Fitters reach the circuit boards of a restaurant robot through an opening of 160 x 124 mm in the back of its white skirt, and this cover closes it. It lies in a moulded recess 210 x 174 mm with 20 mm corners, tilted 20 degrees so that it faces partly upward, above live boards, where drinks may run over it and cloths with detergent wipe it daily. Four M5 threads in metal flanges stand 1 mm above the recess's floor at (±89, ±50) mm from its centre, with the moulding's scatter of half a millimetre or so, and a foam seal lies between; the yearly need is 200.

Since the cover faces upward over live boards, it has no slots or vents at all; anything that runs over it must run off.

It is a flat plate of 2 mm aluminium 5052, laser cut and powder coated white. Aluminium doesn't rust where a screw head or a cloth wears through the coating. Two millimetres keep it stiff enough to press the seal between screws 100 and 178 mm apart.

At 196 x 160 mm it overlaps the opening by 18 mm all round, wide enough for the seal and the screws. It leaves 7 mm to the recess's walls, which clears their rounded foot. The corners are rounded to 14 mm.

The threads sit in a moulding and wander a little, so the M5 screws get 6.6 mm holes: 0.8 mm of play each way. Their 9.5 mm heads still cover the holes.

The part in build123d (millimetres):

```python
"""Board hatch."""

from build123d import *

HATCHES = {"rear": (237, 257, 10.5, 232, 300), "board": (165, 565, 20, 196, 160)}  # y, z, lean, width, height
HATCH_LAND = 18
HATCH_EDGE = 14


def four(x, y, y0=0):
    return [(i * x, y0 + j * y) for i in (-1, 1) for j in (-1, 1)]


CLEAR = {3: 3.4, 4: 4.5, 5: 5.5, 6: 6.6, 8: 9}
SHEET = 2
SOCKET_AT, SOCKET_HOLE, LOUVRE, LOUVRE_PITCH = (-60, 62), 16.5, (110, 4), 14
HATCH_SCREWS = {name: four((w - HATCH_LAND) / 2, h / 2 - 30) for name, (*_, w, h) in HATCHES.items()}


def pierce(spots, d):
    """Round holes in the sketch that is being drawn."""
    with Locations(*spots):
        Circle(d / 2, mode=Mode.SUBTRACT)


name = "board"
louvres = 0
socket = False

width, height = HATCHES[name][3:]
with BuildPart() as door:
    with BuildSketch():
        RectangleRounded(width, height, HATCH_EDGE)
        pierce(HATCH_SCREWS[name], CLEAR[6])
        if socket:
            pierce([SOCKET_AT], SOCKET_HOLE)
        for k in range(louvres):
            with Locations((0, 52 - height / 2 + LOUVRE_PITCH * k)):
                SlotOverall(*LOUVRE, mode=Mode.SUBTRACT)
    extrude(amount=SHEET)

result = door.part
```
